- Job: the visible foot and column of a rotating pipette stand. It covers a ballast plate and carries the turning part's weight.
- Datum: bench surface, on the vertical axis.
- Ballast plate: 142 mm diameter, from 4 to 8 mm up. It closes the base from below.
- Three 3.5 mm self-tapping screws come up through the plate on a 76 mm circle and reach 9 mm above it.
- A 12 mm steel axle stands on the plate and runs out through the top. The column's top must be centred on it, yet free to grow lengthwise.
- A thrust washer, 13 × 20 × 1 mm, lies on the column's top at 153 mm.
- Load: up to 60 N straight down on that washer. The axle takes nearly all the tilt.
- Room: 170 mm across. Pipette tips hang down to 47 mm above the bench, normally 22 to 34 mm from the axis.
- Drips must run off. Wiped with detergent, ethanol and dilute bleach, at 5 to 40 °C.
- 10,000 a year.

With tilt left to the axle, this can be a thin shell. I mould it in polypropylene, which stands all three cleaning agents, with a wall of 2.5 mm at the rim's lower edge. The dome is thicker, about 3.1 mm near the rim and 3.4 mm at the flare.

A 150 mm dome slopes 14° so that drips run outward, and flares into a column 20 mm across at the top. The 60 N presses on about 180 mm² there, 0.3 MPa on average. At the bottom, a 52 mm ring and six radial ribs, 1.2 mm thick, pass it to the plate.

The long core needs 1° of draft against 0.5° outside, so the column's wall grows from 2.7 mm just above the flare to 3.6 mm near the top. The last 6 mm close in to a 12.2 mm hole, which centres the column on the axle and lets it slide.

The plate sits in a recess against a ledge all round, and the rim hangs 2.5 mm below the plate's underside to hide its edge. Three 7 mm bosses with 2.8 mm pilot holes, 10 mm deep, take the screws.

The part in CadQuery (millimetres):

```python
"""Base. A shell that is screwed down on the ballast; it carries the rotor's weight, the axle its tilt."""

from math import cos, radians, tan
import cadquery as cq

DRAFT = 0.5
BASE_D, BASE_WALL = 150, 2.5
RIM_Z, RIM_R, RIM_DRAFT = 1.5, 10, 4
DOME_EDGE_Z, DOME_ANGLE, FLARE_R = 11, 14, 28
COLUMN_D, COLUMN_TOP = 20, 153
CORE_DRAFT, GUIDE_L, GUIDE_PLAY = 1, 6, 0.2  # inside the column, whose top is centred on the axle
RING_D, RIB_T, RIBS = 52, 1.2, 6  # ribs that bear on the ballast
LEDGE_D, RECESS_PLAY = 139, 0.6  # the ballast shuts the shell against this ledge
BOSS_D, BOSS_CIRCLE, BOSSES, PILOT_D, PILOT_DEPTH = 7, 76, 3, 2.8, 10
BALLAST_D = 142
BALLAST_T = 4
PAD_H = 4
AXLE_D = 12
BALLAST_TOP = PAD_H + BALLAST_T


def taper(length, angle=DRAFT):
    """What a drafted wall takes off a diameter."""
    return 2 * length * tan(radians(angle))


def turned(*points):
    """A solid of revolution through (diameter, z) points."""
    profile = cq.Workplane("XZ").polyline([(d / 2, z) for d, z in points]).close()
    return profile.revolve(360, (0, 0, 0), (0, 1, 0))


def cone(d, z, height, angle=DRAFT):
    """A round that stands at height z and narrows upward by the angle."""
    return turned((0, z), (d, z), (d - taper(height, angle), z + height), (0, z + height))


def around(part, circle, count):
    """Copies of a part, evenly spaced on a circle and turned with it."""
    shape = part.val()
    return cq.Workplane("XY").polarArray(circle / 2, 0, 360, count).eachpoint(lambda loc: shape.moved(loc))


def bell(inset, top, column_draft):
    """Rim, dome, flare and column as one solid, inset from the outer face."""
    rim_r = BASE_D / 2 - inset
    edge_z = DOME_EDGE_Z - inset / cos(radians(DOME_ANGLE))
    edge_r = rim_r - (edge_z - RIM_Z) * tan(radians(RIM_DRAFT))
    foot_z = edge_z + (edge_r - COLUMN_D / 2) * tan(radians(DOME_ANGLE))
    foot_r = (COLUMN_D + taper(COLUMN_TOP - foot_z)) / 2 - inset
    top_r = foot_r - (top - foot_z) * tan(radians(column_draft))
    # a round edge has its centre on the axis
    return (
        turned(
            (0, RIM_Z), (2 * rim_r, RIM_Z), (2 * edge_r, edge_z), (2 * foot_r, foot_z), (2 * top_r, top), (0, top)
        )
        .edges(cq.selectors.NearestToPointSelector((0, 0, edge_z)))
        .fillet(RIM_R - inset)
        .edges(cq.selectors.NearestToPointSelector((0, 0, foot_z)))
        .fillet(FLARE_R + inset)
    )


# ledge, ring, ribs and bosses, all thicker toward the dome
rib_h = RING_D / 2
rib_top_t = RIB_T + taper(rib_h)
rib = (
    cq.Workplane("YZ")
    .polyline([
        (-RIB_T / 2, BALLAST_TOP),
        (RIB_T / 2, BALLAST_TOP),
        (rib_top_t / 2, BALLAST_TOP + rib_h),
        (-rib_top_t / 2, BALLAST_TOP + rib_h),
    ])
    .close()
    .extrude((LEDGE_D - RING_D) / 2 + RIB_T)
)
ribs = (
    cone(BASE_D, BALLAST_TOP, rib_h, -DRAFT)
    .cut(cone(LEDGE_D, BALLAST_TOP, rib_h))
    .union(cone(RING_D + RIB_T, BALLAST_TOP, rib_h, -DRAFT))
    .union(around(rib, RING_D, RIBS))
    .union(around(cone(BOSS_D, BALLAST_TOP, rib_h, -DRAFT), BOSS_CIRCLE, BOSSES))
    .cut(cone(RING_D - RIB_T, BALLAST_TOP, rib_h))
)

recess_h = BALLAST_TOP - RIM_Z
room = (
    bell(BASE_WALL, COLUMN_TOP - GUIDE_L, CORE_DRAFT)
    .cut(ribs)
    .union(cone(BALLAST_D + RECESS_PLAY + taper(recess_h, RIM_DRAFT), RIM_Z, recess_h, RIM_DRAFT))
    .union(around(cone(PILOT_D, BALLAST_TOP, PILOT_DEPTH), BOSS_CIRCLE, BOSSES))
)
guide = (
    cq.Workplane("XY", origin=(0, 0, COLUMN_TOP))
    .circle((AXLE_D + GUIDE_PLAY) / 2)
    .extrude(-GUIDE_L)
)

result = bell(0, COLUMN_TOP, DRAFT).cut(room).cut(guide)
```
